Rain runs off a robot's solar roof through a slot along each long side, and must be caught above the electronics. Heights here are from the underside of the roof's side rail, which covers 1070 to 1150 mm from the machine's middle line; the slot lies from 980 to 1068 mm. The rail's underside has seven M5 rivet nuts, 480 mm apart with one at mid-length, 1090 mm from the middle line. The water, up to 7 litres a minute, goes to cross troughs at both ends, whose inner walls stand 1628 mm from mid-length with rims at −80 mm. At three corners, 6 mm plates lie against that underside from 1580 mm outward, and from 908 to 1098 mm across. The machine works on slopes of 5 %; 24 are needed a year.

A slope can send all the water to either end, so the gutter is open at both and pours into both troughs. It is 3320 long, which carries each end 32 mm past a trough's inner wall.

The channel runs from 950 to 1074 mm across. That reaches 30 mm inward of the slot and 6 mm outward. Its underside lies 40 mm below the rail, and it holds 28.5 mm of water before the inner lip spills. That is far more than 7 litres a minute needs, and on a 5 % cross slope the level changes by only 6 mm.

I fold it from 1.5 mm 5052 and leave it bare. A 32 mm flange on the outer wall lies under the side rail, with seven 5.5 mm holes 480 apart for M5 screws. The inner lip stops 10 mm below the rail, and the last 90 mm of the outer wall is cut to the same height, so both pass 4 mm under the corner plates. Both ends are alike, so one shape fits either side.

CAD program (CadQuery, mm):

```python
"""Roof gutter."""

import cadquery as cq

SKIN_BEND = 5  # the creases have the brake's radius
GUTTER, GUTTER_SHEET, GUTTER_Y, GUTTER_LAP, GUTTER_SCREWS = (3320, 124, 40), 1.5, 950, 32, range(-1440, 1441, 480)
GUTTER_LIP, GUTTER_NOTCH = 10, 90  # the inner lip, and the outer wall at each end, stay under the corner plates
CLEAR = {3: 3.4, 4: 4.5, 5: 5.5, 6: 6.6, 8: 9, 10: 11, 12: 13.5, 16: 17.5}

GUTTER_SCREW_Y = GUTTER_Y + GUTTER[1] + GUTTER_LAP / 2


def make_roof_gutter():
    """Lies under the slot along the solar modules, and pours from both ends into the cross troughs."""
    (length, w, depth), t = GUTTER, GUTTER_SHEET
    wall = GUTTER_Y + w
    r, far = SKIN_BEND, SKIN_BEND + t  # inside and outside radius of the bends
    gutter = (
        cq.Workplane("YZ")
        .moveTo(GUTTER_Y, -GUTTER_LIP)
        .lineTo(GUTTER_Y, -depth + far)
        .tangentArcPoint((far, -far))
        .lineTo(wall - far, -depth)
        .tangentArcPoint((far, far))
        .lineTo(wall, -far)
        .tangentArcPoint((r, r))
        .lineTo(wall + GUTTER_LAP, -t)
        .lineTo(wall + GUTTER_LAP, 0)
        .lineTo(wall + r, 0)
        .tangentArcPoint((-far, -far))
        .lineTo(wall - t, -depth + far)
        .tangentArcPoint((-r, -r))
        .lineTo(GUTTER_Y + far, -depth + t)
        .tangentArcPoint((-r, r))
        .lineTo(GUTTER_Y + t, -GUTTER_LIP)
        .close()
        .extrude(length / 2, both=True)
    )
    notches = (
        cq.Workplane("XY", origin=(0, wall + (GUTTER_LAP - t) / 2, 0))
        .rarray(length - GUTTER_NOTCH, 1, 2, 1)
        .rect(GUTTER_NOTCH, GUTTER_LAP + t)
        .extrude(-GUTTER_LIP)
    )
    screws = (
        cq.Workplane("XY")
        .pushPoints([(x, GUTTER_SCREW_Y) for x in GUTTER_SCREWS])
        .circle(CLEAR[5] / 2)
        .extrude(-t)
    )
    return gutter.cut(notches).cut(screws)


result = make_roof_gutter()
```
